The lift axis of a packing robot turns a ball screw nut by a toothed belt. Design the pulley on that nut. Distances count from the nut's end face, away from the nut.

- Belt: AT5, 20 mm wide, from a 28-tooth motor pulley that has side discs. It runs between 0 and 20 mm. The ratio is 1.5.
- Nut: 49.96 mm outside, six M4 threads 10 deep on a 39 mm circle.
- A 25 mm shaft passes through and moves up and down.
- A fixed plate lies 4 mm back, beside the nut. Another pulley turns 26 mm ahead.
- Side walls leave 93 mm across.
- Peak torque 5.7 N m both ways, up to 3,780 rpm. The drive positions the load, so backlash counts.
- Dry hall. Yearly need: 800.

A ratio of 1.5 from 28 teeth gives 42 teeth, 65.6 mm across the tips. Toothed AT5 bar in 6061-T6 already has the teeth, so the pulley is sawn off, turned and drilled. The zero-gap grooves hold each belt tooth on both flanks, which removes the backlash when the torque reverses.

It is 24 mm wide for the 20 mm belt. It needs no side discs, because the motor pulley has them. A 50 mm recess, 2 deep, centres it on the nut. That leaves 2 mm to the plate behind and 4 mm to the pulley ahead.

Six M4 x 25 screws sit in 5 mm deep counterbores and reach 8 mm into the nut. The torque puts only 5.7 / 0.0195 / 6 = 49 N on each. The 28 mm bore clears the moving shaft by 1.5 mm all round.

The part in FreeCAD (millimetres):

```python
"""Screw nut pulley. z = 0 is the recess's rim, 2 mm behind the nut's end face; +z points away from the nut."""

import math

import FreeCAD as App
import Part
from FreeCAD import Vector

CLEAR = {4: 4.5}
LEAD_IN = 0.5
QUILL = 25
NUT_INNER, NUT_INNER_CIRCLE = 50, 39
BELT_PITCH = 5
PULLEY = 24
GROOVE, FLANK, TIP_DROP = (2.5, 1.1), 25, 0.61  # floor and depth of the AT5 zero-gap groove: the tooth, 2.5 x 1.2, bears on the floor and both flanks


def polar(r, angle):
    return r * math.cos(math.radians(angle)), r * math.sin(math.radians(angle))


def bolt_circle(d, count):
    return [polar(d / 2, 360 * k / count) for k in range(count)]


def rod(d, z0, z1, places=((0, 0),)):
    """Cylinders from z0 to z1."""
    return [Part.makeCylinder(d / 2, z1 - z0, Vector(x, y, z0)) for x, y in places]


def bore(shape, d, z0, z1, places=((0, 0),)):
    for cylinder in rod(d, z0, z1, places):
        shape = shape.cut(cylinder)
    return shape


def prism(points, z0, z1):
    """An outline extruded from z0 to z1."""
    corners = [Vector(x, y, z0) for x, y in points]
    face = Part.Face(Part.makePolygon(corners + corners[:1]))
    return face.extrude(Vector(0, 0, z1 - z0))


def tip_radius(teeth):
    return round(BELT_PITCH * teeth / (2 * math.pi) - TIP_DROP, 2)


def toothed_section(teeth):
    """The corners of zero-gap AT5 pulley bar."""
    tip, (wide, deep) = tip_radius(teeth), GROOVE
    flare = deep * math.tan(math.radians(FLANK))
    side = [(r, math.degrees(math.asin(half / r))) for r, half in ((tip - deep, wide / 2), (tip, wide / 2 + flare))]
    groove = [(r, -a) for r, a in side[::-1]] + side
    return [polar(r, a + 360 * k / teeth) for k in range(teeth) for r, a in groove]


PULLEY_SCREWS, PULLEY_SEAT = bolt_circle(NUT_INNER_CIRCLE, 6), PULLEY - 5
teeth = 42

part = prism(toothed_section(teeth), 0, PULLEY)
part = part.cut(Part.makeCone(NUT_INNER / 2 + LEAD_IN, NUT_INNER / 2, LEAD_IN))
part = bore(part, NUT_INNER, LEAD_IN, 2)
part = bore(part, QUILL + 3, 0, PULLEY)
part = bore(part, CLEAR[4], 0, PULLEY, PULLEY_SCREWS)
part = bore(part, 8, PULLEY_SEAT, PULLEY, PULLEY_SCREWS)

result = part
Part.show(result)
```
